- Takes the thread of an M16 levelling foot in the bottom sill of a steel frame. Four a machine, 160 a year.
- The sill is channel, 60 high, 40 wide and 5 thick, lying with its open side inward. The foot's stud comes up through a 17.5 hole in the lower flange, 22 from the web's outer face.
- The boss goes inside the channel, on that flange, and must leave the stud free to pass upward.
- The machine weighs up to 250 kg loaded. On an uneven floor two feet can carry it all: 1.25 kN each.
- A locknut is tightened against the flange from below.
- The frame is welded and painted afterwards.

The flange alone would give an M16 thread two and a half turns, too few for a foot that is screwed up and down under load. A slice of round S235 bar, 26 across and 20 long, gives ten.

Its diameter comes from the channel. Centred 22 from the outer face, a 26 boss stands 4 clear of the web and 5 inside the flange's edge, which leaves room for a weld bead. The wall outside the thread is 5, the same as the flange it is welded to.

The thread goes right through, so the stud can rise above the boss as the machine is lowered. Bar, saw, drill and tap are all it needs.

CAD program (FreeCAD, mm):

```python
"""Foot boss."""

import FreeCAD as App
import Part
from FreeCAD import Vector

FOOT_BOSS_D = 26
FOOT_BOSS_H = 20

bore = 16
outside = FOOT_BOSS_D
length = FOOT_BOSS_H

result = Part.makeCylinder(outside / 2, length).cut(Part.makeCylinder(bore / 2, length))
Part.show(result)
```
